- Holds a soft priming bulb on a carburetor and spreads the force of four screws over the plastic base beneath.
- Datum: the bulb's axis on the base's flat underside.
- Bulb: 18 mm dome through the part; its 22 mm flange stands 0.2 mm proud of the base and must be pressed flush all round.
- Screws: M3 with 5.6 mm pan heads, at (±11.5, ±12).
- Base: 32 mm long in y. On one side a hose spout projects below the underside from x = -14.95 outward.
- Fuel splashes, dust and weather.
- 200,000 a year.

Pressing a rubbery flange flush between four screws calls for a stiff, flat part. A plastic ring would creep under the screw heads. Steel sheet, DC01, 1.5 mm thick, is stamped in one piece with no bends and zinc-plated against rust.

The 18.3 mm hole clears the dome by 0.15 mm a side, so the plate covers 1.85 mm of the flange all round. The screw holes are 3.2 mm.

The corners are rounded at 3.1 mm about the screws, just outside the 2.8 mm radius of the heads. This makes the plate 29.2 mm wide, and its edge at x = -14.6 clears the spout by 0.35 mm. Between each screw hole and the bulb's hole there is 5.9 mm of metal. At both ends a lip 15.6 mm wide brings the length to 31.6 mm, still within the base.

The part in CadQuery (millimetres):

```python
"""Retainer. The origin is on the bulb's axis, on the face away from the base: 1.5 mm below the datum, with z toward the base."""

import cadquery as cq

SCREW_GRID = (23, 24)
BULB_D = 18
RETAINER_T, RETAINER_EAR, RETAINER_LIP = 1.5, 3.1, (15.6, 31.6)

lip = (
    cq.Workplane("XY")
    .box(*RETAINER_LIP, RETAINER_T, centered=(True, True, False))
    .edges("|Z")
    .fillet(0.5)
)

result = (
    cq.Workplane("XY")
    .box(
        SCREW_GRID[0] + 2 * RETAINER_EAR,
        SCREW_GRID[1] + 2 * RETAINER_EAR,
        RETAINER_T,
        centered=(True, True, False),
    )
    .edges("|Z")
    .fillet(RETAINER_EAR)
    .union(lip)
    .faces(">Z")
    .workplane(origin=(0, 0, 0))
    .hole(BULB_D + 2 * 0.15)
    .rarray(*SCREW_GRID, 2, 2)
    .hole(2 * 1.6)
)
```
